This is the body of a 150 mm drive wheel for an indoor robot. Quantity: 600 a year.

Stations run outward from the robot's middle. The axle's flange, 56 mm across, ends at 213, and you may use its last 3 mm for centring. It has six M6 threads on a 42 mm circle, reached from outside. Inside the wheel stands a fixed bearing housing, 62 mm across, which ends at 204.5.

An elastic tread, at least 6 mm thick, will be moulded round the hub between 184.5 and 219.5. It must not creep or peel.

A cap with six M3 screws on a 126 mm circle closes the outside against a face at 220. It is hollow in the middle, 104 mm across and 9 mm deep, which leaves room for screw heads.

The wheel carries 1.2 kN, 0.72 kN sideways and 60 N m. Mass counts. Dry floor.

The tread should stand close to the bearings, and their housing reaches into the wheel, so the hub is a cup. A web on the outside joins the axle, and a rim reaches back over the housing. The pocket is 116 mm across and 26 deep, which clears the housing by 27 mm and saves mass.

It is turned from 6061. The rim is 136 mm across, which leaves 7 mm for the tread. It is knurled against creep and has two grooves, 5 mm wide and 2 deep, which hold the tread sideways. Under them the rim is still 8 mm thick. Neither knurl nor grooves hold the tread down, since the grooves' flanks are straight: with them alone, its edges can peel. So the tread is also bonded. Before moulding, the knurled rim is degreased and coated with a bonding agent that suits the tread's material, over its full width and in the grooves, and the bond holds the edges down. The agent is kept off the recess, which seats on the axle's flange.

The web is 10 mm thick, and 7 where a 3 mm recess centres it on the flange. Six 6.6 mm holes take the axle's screws. The cap's M3 threads go in from the outer face at the rim, where there is metal behind the web for their full depth.

The part in CadQuery (millimetres):

```python
"""Wheel hub."""

from math import radians, tan
import cadquery as cq

PITCH = {3: 0.5, 4: 0.7, 5: 0.8, 6: 1.0, 8: 1.25}
CLEAR = {3: 3.4, 4: 4.5, 5: 5.5, 6: 6.6, 8: 9.0}
LEAD_IN = 0.5
TYRE_IN = 184
TYRE_OUT = 220
RIM_D = 136
TYRE_GROOVES = [(RIM_D - 4, 5, z) for z in (194, 205)]  # in the knurled rim, filled by the tread; rim and grooves are coated with bonding agent before moulding
CAP_BOLTS = 126
HUB_WEB = 210
HUB_BORE, HUB_POCKET = 26, 116
AXLE_FLANGE_D, AXLE_END, HUB_BOLTS = 56, 213, 42


def tap_blind(m, depth):
    """Thread, three pitches of core hole, and the drill's point."""
    core, end = m - PITCH[m], depth + 3 * PITCH[m]
    return (
        cq.Workplane("XZ")
        .polyline([
            (0, 0),
            (m / 2, 0),
            (m / 2, -depth),
            (core / 2, -depth),
            (core / 2, -end),
            (0, -end - core / 2 / tan(radians(59))),
        ])
        .close()
        .revolve(360, (0, 0, 0), (0, 1, 0))
        .val()
    )


# Radius and z round the turned piece; open corners get a lead-in
outline = [
    (HUB_POCKET / 2 + LEAD_IN, TYRE_IN),
    (RIM_D / 2 - LEAD_IN, TYRE_IN),
    (RIM_D / 2, TYRE_IN + LEAD_IN),
    (RIM_D / 2, TYRE_OUT - LEAD_IN),
    (RIM_D / 2 - LEAD_IN, TYRE_OUT),
    (HUB_BORE / 2 + LEAD_IN, TYRE_OUT),
    (HUB_BORE / 2, TYRE_OUT - LEAD_IN),
    (HUB_BORE / 2, AXLE_END + LEAD_IN),
    (HUB_BORE / 2 + LEAD_IN, AXLE_END),
    (AXLE_FLANGE_D / 2, AXLE_END),
    (AXLE_FLANGE_D / 2, HUB_WEB + LEAD_IN),
    (AXLE_FLANGE_D / 2 + LEAD_IN, HUB_WEB),
    (HUB_POCKET / 2, HUB_WEB),
    (HUB_POCKET / 2, TYRE_IN + LEAD_IN),
]
hub = cq.Workplane("XZ").polyline(outline).close().revolve(360, (0, 0, 0), (0, 1, 0))

for d, width, z in TYRE_GROOVES:
    hub = hub.cut(
        cq.Workplane("XY", origin=(0, 0, z)).circle(RIM_D / 2 + 1).circle(d / 2).extrude(width)
    )

hub_screws = (
    cq.Workplane("XY", origin=(0, 0, AXLE_END))
    .polarArray(HUB_BOLTS / 2, 0, 360, 6)
    .circle(CLEAR[6] / 2)
    .extrude(TYRE_OUT - AXLE_END)
)
hub = hub.cut(hub_screws)

cap_thread = tap_blind(3, 8)
cap_threads = (
    cq.Workplane("XY", origin=(0, 0, TYRE_OUT))
    .polarArray(CAP_BOLTS / 2, 30, 360, 6)
    .eachpoint(lambda loc: cap_thread.moved(loc), True)
)
for thread in cap_threads.vals():
    hub = hub.cut(cq.Workplane(obj=thread))

result = hub
```
